A holding brake grips a friction disc; your part ties that disc to the motor shaft and lets it slide.

Datum is the front shaft shoulder, 30 mm across; count rearward.
- Shaft seat 24.98 mm, with a circlip 20 mm behind the shoulder.
- Key 8 h9 wide, 18 mm long with round ends, centred at 10 mm; its top is 15.5 mm from the axis.
- The disc works between 2.3 and 6.5 mm. It is brittle, about 2.7 mm thick where it is driven, and takes 10 MPa there.
- The disc is fitted blind from the rear, over a 47 mm bearing already on the shaft.
- Fixed brake parts leave a 56 mm bore.

The brake slips at 19 Nm at most, in either direction. It is dry, at up to 120 °C. Build rate: 10,000 a year.

The disc must clear a 47 mm bearing, so the drive has to sit outside that and inside 56 mm. I use 24 straight-sided teeth from 48 to 53 mm diameter. At 19 Nm each carries 19,000 / 25.3 / 24 = 31 N. The corners are rounded by 0.4 mm, so each tooth bears on about 1.7 x 2.7 mm of disc. That is 7 MPa, or 9 MPa if only three quarters of the teeth bear, as is usual to reckon for splines. The disc takes 10 MPa, so it holds, with little to spare.

Teeth like these are costly to cut but come free in a pressed part, so the hub is sintered steel. The keyway is broached to 8.07 mm for a slip fit on the key, and the bore is ground to 25 mm.

The teeth are 9 mm long. Their last 1.5 mm is coned to lead the disc on blind, and full flanks run to 7.5 mm, past the disc's working place.

Behind the teeth the hub steps down to a 38 mm boss, which leaves 3.2 mm of wall over the middle of the keyway and 2.7 mm at its corners. Total length is 20 mm, from shoulder to circlip.

The front edge of the bore has a 0.5 mm chamfer. A sharp edge, with only 0.01 mm of play round the shaft, would ride on the radius of up to 0.4 mm that a turning tool leaves in the shaft's corner, and the hub would then stand 0.3 mm off its shoulder and crowd the circlip.

The part in CadQuery (millimetres):

```python
"""Brake hub. The rear ends of its teeth are coned, to lead the disc on."""

from math import cos, degrees, radians, sin
import cadquery as cq

SMALL_EDGE = 0.3
KEY_W = 8
HUB_SEAT_D = 25
HUB_L = 20
HUB_BOSS_D = 38
HUB_KEYWAY = 3.3
HUB_KEYWAY_W, KEYWAY_CORNER = KEY_W + 0.07, 0.16  # broached to the middle of DIN 6885's slip fit, 8 D10, on a key of 8 h9
SPLINES, SPLINE_ROOT, SPLINE_TIP, SPLINE_W, SPLINE_L = 24, 48, 53, (4, 2.4), 9  # the disc passes over the rear bearing
HUB_LEAD_IN = 1.5
HUB_BORE_EDGE = 0.5  # clears the tool radius of up to 0.4 in the shaft's corner


def polar(r, angle):
    return (r * cos(radians(angle)), r * sin(radians(angle)))


def revolved(*points):
    """An outline of (radius, z) points, revolved about Z."""
    return cq.Workplane("XZ").polyline(points).close().revolve(360, (0, 0, 0), (0, 1, 0))


def splines():
    """The outline of the hub's straight-sided teeth."""
    root, tip = SPLINE_ROOT / 2, SPLINE_TIP / 2
    foot, top = (degrees(w / 2 / r) for w, r in zip(SPLINE_W, (root, tip)))
    points = [polar(r, 90 + 360 * k / SPLINES + a) for k in range(SPLINES) for r, a in ((root, -foot), (tip, -top), (tip, top), (root, foot))]
    return cq.Sketch().polygon(points + points[:1]).vertices().fillet(0.4)


def hub_bore():
    """Bore and keyway."""
    keyway = (
        cq.Workplane("XY")
        .box(HUB_KEYWAY_W, HUB_SEAT_D / 2 + HUB_KEYWAY, HUB_L, centered=(True, False, False))
        .edges("|Z")
        .fillet(KEYWAY_CORNER)
    )
    return cq.Workplane("XY").circle(HUB_SEAT_D / 2).extrude(HUB_L).union(keyway)


tip, boss, full, mouth = SPLINE_TIP / 2, HUB_BOSS_D / 2, SPLINE_L - HUB_LEAD_IN, HUB_SEAT_D / 2 + HUB_BORE_EDGE
result = (
    cq.Workplane("XY")
    .placeSketch(splines())
    .extrude(HUB_L)
    .cut(hub_bore())
    .cut(revolved((tip + 1, full), (tip - SMALL_EDGE, full), (SPLINE_ROOT / 2 - SMALL_EDGE, SPLINE_L), (boss, SPLINE_L), (boss, HUB_L), (tip + 1, HUB_L)))
    .cut(revolved((0, 0), (mouth, 0), (0, mouth)))  # chamfers the bore's front edge
)
```
